A wire straightener's stand needs a base that holds it to a workshop floor while 12 mm wire is driven through it 1,540 mm up, with up to 3.0 kN along the wire in either direction. Measured from the near corner at the outlet end, the base carries two side plates 6.35 mm thick and 1,325 mm long, with outer faces at 0 and 500 mm across and an equally thick plate between their inlet ends; M20 floor anchors are reached through two pockets in each, centred 585 and 1,240 mm along, 140 mm wide, 84 mm high above the base and 88 mm deep from the outer face. At worst one anchor is lifted with 3.1 kN (3.0 kN x 1,540 mm / 740 mm, shared by two), the surroundings are oily, and 20 bases are needed a year.

The base has to spread four anchor forces into two long side plates, which a flat plate does without any bends. It is laser-cut from S235, 1,325 x 500 x 15.88 mm, so its edges end flush with the side plates, and it is welded to the stand and painted with it.

Each 22 mm hole lies in the middle of its pocket's width and 45 mm from the long edge. That leaves 43 mm to the pocket's back wall, enough for an M20 nut 30 mm across flats and its spanner. The 2 mm of play in the hole takes up errors in the drilled floor.

The thickness keeps the plate stiff where the anchors pull. With 3.1 kN acting 43 mm from the back wall on a strip 140 mm wide, bending is 133 N m / 5,880 mm³ = 23 N/mm², far below the steel's yield.

The model, in FreeCAD:

```python
"""Stand foot. Its near corner at the outlet end lies at x = 2385, y = 40, with the floor at z = 0; x runs toward the inlet."""

import FreeCAD as App
import Part
from FreeCAD import Vector

STAND_X = (2900, 3710)
STAND_Y = (40, 540)
TOE_X = 2385

STAND_FOOT = 15.88
POCKET = (140, 100)
POCKETS = (STAND_X[0], STAND_X[1] - POCKET[0] - 15)

foot = Part.makeBox(STAND_X[1] - TOE_X, STAND_Y[1] - STAND_Y[0], STAND_FOOT, Vector(TOE_X, STAND_Y[0], 0))
for x in POCKETS:
    for y in (STAND_Y[0] + 45, STAND_Y[1] - 45):
        foot = foot.cut(Part.makeCylinder(22 / 2, STAND_FOOT, Vector(x + POCKET[0] / 2, y, 0)))  # for anchors

result = foot
Part.show(result)
```
